Inside the case of a removable e-bike battery, this housing carries a key cylinder and the 9.85 mm bolt that it drives 5 mm down into the mount, and keeps the water that enters at both away from the cells. In mm from the crossing of the level key axis and the upright bolt axis, the cylinder, 16 across and 27 long, has its face 37.3 out in a 20 hole in the case wall, a seat on top for an M3 set screw 15.3 behind that face, and an 8 mm shaft that runs on to the bolt; the bolt rises to 7 above, and the floor with its hole lies 16.5 below. Bosses for 2.9 screws stand 12 to either side of the bolt, their tops 3 below; 17 are free above, a shock pushes the bolt with 94 N along the line of the bosses, 21 below the key axis, and 30,000 are needed a year.

Two bores that cross at right angles, thin walls and a metal thread, 30,000 times a year, suit die-cast zinc.

A barrel 19.6 mm across holds the key cylinder with walls of 1.8 mm and leaves 0.2 mm all round in the case's hole for sealant. An upright column guides the bolt and stands on the floor, where it is sealed too. The column is closed at the top, so water from keyway or bolt stays inside the body and drains out past the bolt.

Cores need draft, but the cylinder and the bolt need parallel bores. Both are therefore cast undersize and drilled, to 16 and 10 mm. The bolt then has 0.15 mm of play.

A boss on the barrel is tapped M3 for the set screw that holds the cylinder. This hole opens from the wet bore toward the cells, so the screw is set in thread lock all round, which also seals its thread.

Two ears, 3 mm thick, rest on the bosses in line with the bolt's thrust. The load acts 18 mm below them, so one screw is pulled with 94 x 18 / 24 = 70 N.

The part in CadQuery (millimetres):

```python
"""Lock body."""

import cadquery as cq

DRAFT = 1
SEAM = 11
LOCK_Z = 27.5
CLEAR = 3.2
LOCK_FACE = 37.3
LOCK_D = 19.6
CYLINDER_D = 16
CYLINDER_L = 27
BOLT_D = 10
BOLT_TOP = 4.5
CRANK_R = 2.5
BOLT_BORE = LOCK_Z - SEAM + CRANK_R + BOLT_TOP + 0.5
LOCK_EAR = 12
SET_SCREW_Y = -22
SET_BOSS = 13.5

BARREL_MOUTH, COLUMN_MOUTH = (0, -LOCK_FACE, 0), (0, 0, SEAM - LOCK_Z)


def cone(workplane, d, height, draft=DRAFT):
    """A drafted pin or hole, d across at its foot."""
    return workplane.circle(d / 2).extrude(height, taper=draft)


def downward(z):
    return cq.Workplane(cq.Plane((0, 0, z), (1, 0, 0), (0, 0, -1)))


def lock_cores():
    barrel = cone(cq.Workplane("ZX", origin=BARREL_MOUTH), CYLINDER_D - 0.5, CYLINDER_L, 1.2).union(
        cone(cq.Workplane("ZX", origin=BARREL_MOUTH), 10.5, LOCK_FACE - 1, 1.2)
    )
    column = cone(cq.Workplane("XY", origin=COLUMN_MOUTH), BOLT_D - 0.4, BOLT_BORE, 1.2)
    return [barrel, column]


def lock_casting():
    """The lock body as cast: a barrel for the key cylinder and a column for the bolt; its origin is where their axes cross."""
    back = CYLINDER_L - LOCK_FACE
    body = (
        cq.Workplane("XY")
        .polyline([(0, -LOCK_FACE), (LOCK_D / 2, -LOCK_FACE), (LOCK_D / 2, back + 1.5), (6.5, back + 4.5), (6.5, 0), (0, 0)])
        .close()
        .revolve(360, (0, 0, 0), (0, 1, 0))
        .union(cone(cq.Workplane("XY"), BOLT_D + 4.5, 12.5))
        .union(cone(cq.Workplane("XY", origin=(0, SET_SCREW_Y, 0)), 7.5, SET_BOSS, 2))
        .union(cone(downward(0), BOLT_D + 4.5, LOCK_Z - SEAM))
    )
    # an ear on each side of the bolt takes its thrust
    ear_outline = cq.Sketch().rect(2 * LOCK_EAR + 7, 8).vertices().fillet(2)
    ears = downward(0).placeSketch(ear_outline).extrude(3, taper=3)
    holes = downward(0).pushPoints([(-LOCK_EAR, 0), (LOCK_EAR, 0)]).circle(CLEAR / 2).extrude(3)
    body = body.union(ears.cut(holes))
    for core in lock_cores():
        body = body.cut(core)
    return body


def drilling(workplane, d, depth):
    """A bore along the workplane's y axis, with the drill's point at its end."""
    return (
        workplane.polyline([(0, 0), (d / 2, 0), (d / 2, depth), (0, depth + 0.3 * d)])
        .close()
        .revolve(360, (0, 0, 0), (0, 1, 0))
    )


result = (
    lock_casting()
    .cut(drilling(cq.Workplane("XY", origin=BARREL_MOUTH), CYLINDER_D, CYLINDER_L))
    .cut(drilling(cq.Workplane("XZ", origin=COLUMN_MOUTH), BOLT_D, BOLT_BORE))
    .cut(cq.Workplane("XY", origin=(0, SET_SCREW_Y, 0)).circle(3 / 2).extrude(SET_BOSS))  # M3
)
```
